At the tail of a racing quadcopter, a video antenna has to survive landing upside down. Please design its holder.

Positions are from the frame's centre, x forward, with heights from the top plate's underside.

- Two standoffs at (-27.5, ±14), knurled to 6.0 mm over a 4.5 mm band. Above the band, the last 1.2 mm under the plate is a 5.2 mm neck.
- In the middle, for 4.9 mm each side, the top plate ends at x = -28.2. The antenna can rise behind it.
- Antenna socket: 1/4-36 thread (6.35 mm) with an 8 mm hexagon, inserted from below with its cable. The antenna's base is just under 10 mm across and screws on from above, so the socket must not turn.
- In fast flight the craft pitches nose down by 35 to 45 degrees, and the antenna should then be near upright.
- The receiver's two thin aerials need a tie point each side.

Ahead of x = -25, boards fill the space from 9.5 mm down. The shop makes 1,500 frames a year and cannot print flexible plastics.

The holder must fold with the antenna and recover, so it is TPU, moulded because the shop prints only rigid plastics.

Two collars with 5.8 mm bores stretch over the 6.0 mm knurls. At the top each closes to a 5.0 mm hole round the neck. This 1.2 mm lip is trapped between the standoff's shoulder and the top plate, so the mount cannot slide down. The collar walls are only about 0.85 mm at the flats, so they stretch on easily. A bridge, cored from below, ties them together.

The hexagonal tube leans back 36 degrees to suit the flight attitude. Its 10 mm bore takes the antenna's base and ends at a 1.5 mm floor. A 6.15 mm hole grips the socket's thread, and a 7.8 mm hexagon pocket below stops it turning. The antenna itself clamps the floor, so no nut is needed.

Wings join tube and collars, and each has an oval eye for an aerial. The body is 9.3 mm high at the collars, above the boards.

CAD program (build123d, mm):

```python
"""Antenna mount. x and y run from the frame's centre; z = 0 is the collars' underside, 9.3 mm below the top plate's."""

from math import cos, radians, sin
from build123d import *

POST_X, POST_Y = 27.5, 14
QUARTERS = [(1, 1), (1, -1), (-1, -1), (-1, 1)]  # front left, front right, rear right, rear left
POSTS = [(sx * POST_X, sy * POST_Y) for sx, sy in QUARTERS]
UPWARD = (180, 0, 0)
POST_D = 6
NECK_D = 5.2
NECK_LENGTH = 1.2
DRAFT = 1  # on the bridge only, outside and in its core
STRETCH = 0.2  # a bore is this much under what it grips
COLLAR_LEAD_IN = POST_D + 0.3
MOUNT_HEIGHT, COLLAR_FLATS, COLLAR_EDGE_R, COLLAR_BEVEL, WEB_HEIGHT = 9.3, 7.5, 1.5, 2, 7.6
WING = [(-30.7, 13), (-39, 4.5), (-35.8, 4.5), (-29, 11.5)]
WING_EYE_AT, WING_EYE, WING_EDGE_R, WING_ROOT_R, WING_COLLAR_R = (-33.6, 10, 3.1), (5.2, 3.6), 0.8, 2, 1.2
BRIDGE = [(-17.7, 8.9, 1.5), (-24.5, 13.1, 0), (-26.6, 12, 0)]
BRIDGE_EDGE = 0.8
BRIDGE_CORE_X, BRIDGE_CORE, BRIDGE_SKIN = -22.4, (5.5, 15), 1.5  # cored from below
TUBE_MOUTH, TUBE_LEAN, TUBE_LENGTH = (-42.9, 0, 13.2), 36, 12.6
TUBE_FLATS, TUBE_CORNER_R = 12.4, 1.5
TUBE_BORE, TUBE_LEAD_IN, TUBE_DEPTH, TUBE_FLOOR = 10, 11, 10.6, 1.5  # takes the base of an SMA antenna
SMA_THREAD, SMA_FLATS, SMA_HEXAGON = 6.35, 8, 2
BOSS_FLATS, BOSS_TAPER = 12, 38
BOSS_LENGTH = TUBE_DEPTH + TUBE_FLOOR + SMA_HEXAGON - TUBE_LENGTH


def outline(corners, plane=Plane.XY):
    """A face bounded by straight lines, each corner rounded to its own radius."""
    with BuildSketch(plane) as face:
        with BuildLine():
            FilletPolyline(*[c[:2] for c in corners], radius=[c[2] if len(c) > 2 else 0 for c in corners], close=True)
        make_face()
    return face.sketch


def flipped(corners, sx, sy):
    """The corners mirrored into another quarter, still in the same sense."""
    return [(sx * x, sy * y, *r) for x, y, *r in corners][::sx * sy]


def both_sides(left):
    return [*left, *flipped([c for c in left if c[1]], 1, -1)]


def hexagon(flats):
    return RegularPolygon(flats / 2, 6, major_radius=False)


def top_rim(part):
    return part.faces().sort_by(Axis.Z)[-1].outer_wire().edges()


def underside(x, y):
    """Where a hole is drilled upward from z = 0."""
    return Location((x, y, 0), UPWARD)


def tube_mouth():
    lean = radians(TUBE_LEAN)
    return Plane(origin=TUBE_MOUTH, x_dir=(0, 1, 0), z_dir=(-sin(lean), 0, cos(lean)))


def wing_eye():
    """What the left wing's eye takes out."""
    with BuildPart() as eye:
        with BuildSketch(Plane(origin=WING_EYE_AT, x_dir=(1, 1, 0), z_dir=(-1, 1, 0))):
            Ellipse(WING_EYE[0] / 2, WING_EYE[1] / 2)
        extrude(amount=POST_D / 2, both=True)
    return eye.part


mouth = tube_mouth()
with BuildPart() as mount:
    with BuildSketch(mouth) as section:
        hexagon(TUBE_FLATS)
        fillet(section.vertices(), TUBE_CORNER_R)
    extrude(amount=-TUBE_LENGTH)
    split(bisect_by=Plane.XZ, keep=Keep.BOTTOM)  # the left half
    with BuildPart() as wing:
        extrude(outline(WING), WEB_HEIGHT, dir=(0, 0, 1))
        fillet(top_rim(wing).sort_by(SortBy.LENGTH)[-2:], WING_EDGE_R)
        add(wing_eye(), mode=Mode.SUBTRACT)
    fillet(mount.edges(Select.NEW).filter_by(lambda edge: edge.center().Y > WING[1][1] + 1), WING_ROOT_R)
    with BuildPart() as bridge:
        extrude(outline(both_sides(BRIDGE), Plane.XY.offset(WEB_HEIGHT)), -WEB_HEIGHT, taper=DRAFT)
        chamfer(bridge.faces().sort_by(Axis.Z)[0].edges().filter_by(lambda edge: edge.center().X > BRIDGE_CORE_X), BRIDGE_EDGE)
        with BuildSketch(), Locations((BRIDGE_CORE_X, 0)):
            RectangleRounded(*BRIDGE_CORE, BRIDGE_SKIN)
        extrude(amount=WEB_HEIGHT - BRIDGE_SKIN, taper=DRAFT, mode=Mode.SUBTRACT)
        split(bisect_by=Plane.XZ, keep=Keep.BOTTOM)
    with BuildSketch() as collar:
        with Locations(POSTS[3]):
            RegularPolygon(COLLAR_FLATS / 2, 8, major_radius=False, rotation=22.5)
        fillet(collar.vertices(), COLLAR_EDGE_R)
    extrude(amount=MOUNT_HEIGHT)
    fillet(mount.edges(Select.NEW).filter_by(lambda edge: edge.center().X < -POST_X), WING_COLLAR_R)
    split(bisect_by=Plane(origin=(0, POST_Y + COLLAR_FLATS / 2, COLLAR_BEVEL), z_dir=(0, -1, 1)))
    with Locations(underside(*POSTS[3])):
        CounterSinkHole((POST_D - STRETCH) / 2, COLLAR_LEAD_IN / 2, MOUNT_HEIGHT - NECK_LENGTH, 60)
        Hole((NECK_D - STRETCH) / 2, MOUNT_HEIGHT)  # leaves a lip between the standoff's shoulder and the top plate
    mirror(about=Plane.XZ)
    with BuildSketch(mouth.offset(-TUBE_LENGTH)):
        hexagon(BOSS_FLATS)
    extrude(amount=-BOSS_LENGTH, taper=BOSS_TAPER)
    with Locations(mouth):
        CounterSinkHole(TUBE_BORE / 2, TUBE_LEAD_IN / 2, TUBE_DEPTH, 60)
        Hole((SMA_THREAD - STRETCH) / 2, TUBE_LENGTH)
    with BuildSketch(mouth.offset(-TUBE_DEPTH - TUBE_FLOOR)):
        hexagon(SMA_FLATS - STRETCH)
    extrude(amount=-TUBE_DEPTH, mode=Mode.SUBTRACT)

result = mount.part
```
